Each end of a plotter's travelling bridge needs an upright that joins wheels, motor and beam; the same piece should serve both ends, 2,000 a year. All heights count from the centre of the rail it runs on. Four wheels turn on M4 axles 31.5 mm to either side, 15.94 mm above and below. The upper axles sit in adjusters with a 6.4 mm collar, centred 0.5 mm toward the front of the axle; the lower screws end in the upright. The motor, 42 mm square with a 22 mm pilot and M3 holes on a 31 mm square, has its shaft at 34 mm and pulls with 39 N. The 20 x 20 mm beam is centred at 82 mm, with an M5 thread and two 2 mm dowels at 7.75 mm to each side and below. A belt end 6 mm wide leaves 6.5 mm above the beam's centre. A bracket takes two M3 screws 13 mm apart, 14 mm behind that centre. The desk is 35 mm below the rail's centre.

Everything lies in one plane, so this is a flat plate: 5052 aluminium, laser-cut, with wheel, motor and dowel holes drilled in one jig because their spacing sets how the bridge runs. At 4 mm it gives the lower M4 axles one full diameter of thread.

Ears of 9 mm radius surround the axles and end 10 mm above the desk. Above them the plate narrows to the motor's 42 mm and ends at 92 mm, level with the beam's top. The adjusters get 6.5 mm holes. The motor's hole is 22.4 mm, which clears the pilot by 0.2 mm all round.

A single M5 screw would let the beam turn, so two reamed 2 mm holes take dowels. An 8 x 3 mm slot lets the belt end out, where it can be pulled tight. The plate also has a 32 x 18 mm window between the wheels, a spare M5 hole and a 9 mm square hole.

The part in FreeCAD (millimetres):

```python
"""Side plate, drawn lying flat: heights run along +Y from the middle of the rail, and +X is to the rear. The same plate stands at both ends of the beam."""

import math

import FreeCAD as App
import Part
from FreeCAD import Vector

M3_CLEAR = 3.4
M5_CLEAR = 5.5
RAIL = 20
SLOT_VEE = 9.2
DOWEL = 2
DOWEL_AT = 7.75
WHEEL_DIAMETER = 15.4
WHEEL_TREAD = 5.8
WHEEL_PRELOAD = 0.06  # set by the eccentrics
AXLE_Z = RAIL / 2 + (WHEEL_DIAMETER + WHEEL_TREAD - SLOT_VEE) / 2 - WHEEL_PRELOAD
ECCENTRIC_THROW = 0.5
ECCENTRIC_HOLE = 6.5
MOTOR = 42
MOTOR_HOLES = 31
MOTOR_SEAT = 22.4
SIDE_PLATE_THICK, SIDE_PLATE_TOP, SIDE_PLATE_CORNER = 4, 92, 6
SIDE_AXLE_X, SIDE_EAR, SIDE_WAIST, SIDE_NECK = 31.5, 9, 38.5, 35
WINDOW_WIDE, WINDOW_HIGH, WINDOW_Z = 32, 18, -2.5
Y_MOTOR_Z, BEAM_RISE, SPARE_HOLE_DROP = 34, 82, 20
SQUARE_HOLE_X, SQUARE_HOLE = -12.5, 9
TAIL_SLOT, TAIL_SLOT_Z = (8, 3), 6.5  # over the middle of the beam
SWITCH_X, SWITCH_HOLES = 14, 13


def mirrored(*half):
    """A whole outline from its right half, listed from bottom to top."""
    return [*half, *[(-x, y) for x, y in reversed(half)]]


def line(a, b):
    return Part.LineSegment(a, b).toShape()


def arc(a, b, c):
    return Part.Arc(a, b, c).toShape()


def hole(x, y, radius):
    return Part.makeCylinder(radius, SIDE_PLATE_THICK, Vector(x, y, 0))


def window(x, y, wide, high, radius):
    """A cutter with rounded corners, centred on x, y."""
    box = Part.makeBox(wide, high, SIDE_PLATE_THICK, Vector(x - wide / 2, y - high / 2, 0))
    return box.makeFillet(radius, [e for e in box.Edges if e.BoundBox.ZLength > SIDE_PLATE_THICK / 2])


DOWELS = [(s * DOWEL_AT, -DOWEL_AT) for s in (-1, 1)]
SIDE_ECCENTRIC_SEATS = [(s * SIDE_AXLE_X - ECCENTRIC_THROW, AXLE_Z) for s in (-1, 1)]
SIDE_LOWER_AXLES = [(s * SIDE_AXLE_X, -AXLE_Z) for s in (-1, 1)]
SIDE_DOWELS = [(x, BEAM_RISE + y) for x, y in DOWELS]
SIDE_SWITCH_HOLES = [(SWITCH_X, BEAM_RISE + s * SWITCH_HOLES / 2) for s in (-1, 1)]

half, ear_top = MOTOR / 2, AXLE_Z + SIDE_EAR

# the ears meet the waist this far from the height of their axles
ear_rise = math.sqrt(SIDE_EAR**2 - (SIDE_WAIST - SIDE_AXLE_X) ** 2)

# where the upper ear meets the slope up to the neck
waist = Vector(SIDE_WAIST, AXLE_Z, 0)
slope = (Vector(half, SIDE_NECK + 2, 0) - waist).normalize()
from_axle = waist - Vector(SIDE_AXLE_X, AXLE_Z, 0)
along = from_axle.dot(slope)
shoulder = waist + slope * (math.sqrt(along**2 - from_axle.dot(from_axle) + SIDE_EAR**2) - along)

p = [Vector(x, y, 0) for x, y in mirrored(
    (SIDE_AXLE_X, -ear_top),
    (SIDE_AXLE_X + SIDE_EAR, -AXLE_Z),
    (SIDE_WAIST, -AXLE_Z + ear_rise),
    (SIDE_WAIST, AXLE_Z - ear_rise),
    (SIDE_AXLE_X + SIDE_EAR, AXLE_Z),
    (shoulder.x, shoulder.y),
    (half, SIDE_NECK + 2),
    (half, SIDE_PLATE_TOP),
)]
outline = Part.Wire([
    arc(p[0], p[1], p[2]),
    line(p[2], p[3]),
    arc(p[3], p[4], p[5]),
    line(p[5], p[6]),
    line(p[6], p[7]),
    line(p[7], p[8]),
    line(p[8], p[9]),
    line(p[9], p[10]),
    arc(p[10], p[11], p[12]),
    line(p[12], p[13]),
    arc(p[13], p[14], p[15]),
    line(p[15], p[0]),
])
plate = Part.Face(outline).extrude(Vector(0, 0, SIDE_PLATE_THICK))

# every upright edge but the two where the lower ears run into the bottom
corners = [
    e for e in plate.Edges
    if e.BoundBox.ZLength > SIDE_PLATE_THICK / 2 and e.CenterOfMass.y > -AXLE_Z + 1
]
plate = plate.makeFillet(SIDE_PLATE_CORNER, corners)

cutters = [
    window(0, WINDOW_Z, WINDOW_WIDE, WINDOW_HIGH, 1),
    window(SQUARE_HOLE_X, BEAM_RISE, SQUARE_HOLE, SQUARE_HOLE, 0.5),
    window(0, BEAM_RISE + TAIL_SLOT_Z, *TAIL_SLOT, 0.5),
    hole(0, Y_MOTOR_Z, MOTOR_SEAT / 2),
]
cutters += [
    hole(i * MOTOR_HOLES / 2, Y_MOTOR_Z + j * MOTOR_HOLES / 2, M3_CLEAR / 2)
    for i in (-1, 1) for j in (-1, 1)
]
cutters += [hole(0, y, M5_CLEAR / 2) for y in (BEAM_RISE, BEAM_RISE - SPARE_HOLE_DROP)]
cutters += [hole(x, y, M3_CLEAR / 2) for x, y in SIDE_SWITCH_HOLES]
cutters += [hole(x, y, DOWEL / 2) for x, y in SIDE_DOWELS]  # H7
cutters += [hole(x, y, ECCENTRIC_HOLE / 2) for x, y in SIDE_ECCENTRIC_SEATS]
cutters += [hole(x, y, 2) for x, y in SIDE_LOWER_AXLES]  # M4

result = plate.cut(cutters)
Part.show(result)
```
